A 4 kg touchscreen swivels on a vertical pivot at the side of a laboratory instrument, and this part gives the pivot its drag. It lies in a 2 mm gap between the flat top of a fixed anodised aluminium post and the anodised aluminium link that carries the screen. Measured from the pivot axis, a 10 mm screw shoulder passes through the middle, and an 8 mm stop pin stands 19 mm away. The post's top ends 11 mm in front of the axis. Springs press the joint together with 660 N, the screen adds about 40 N, and its overhang adds a tilting moment of about 5 N m. The screen must stay put under a 3 N touch 270 mm from the axis, yet turn smoothly by hand without grease. The room is an air-conditioned laboratory; 200 are needed a year.

The touch makes 3 x 0.27 = 0.8 N m, and the washer should hold that alone. Acetal slides dry on anodised aluminium without scoring it and without much stick-slip. I assume a friction of 0.15.

The outside is 28 mm. The stop pin's near side is 15 mm from the axis, so the washer clears it by 1 mm and still has the largest useful friction radius. The bore is 10.4 mm, free on the 10 mm shoulder. The mean friction radius is then 10.3 mm, and the torque 700 N x 0.15 x 10.3 mm = 1.1 N m.

The front edge overhangs the post by 3 mm, which leaves about 495 mm² in contact and a mean pressure of 1.4 MPa. Tilt raises this at the front, but acetal bears many times as much.

The part is a plain ring, laser cut from 2 mm sheet, so the sheet sets its thickness.

The model, in CadQuery:

```python
"""Friction washer."""

import cadquery as cq

washer = cq.Workplane("XY").circle(14).circle(5.2).extrude(2)

result = washer
```
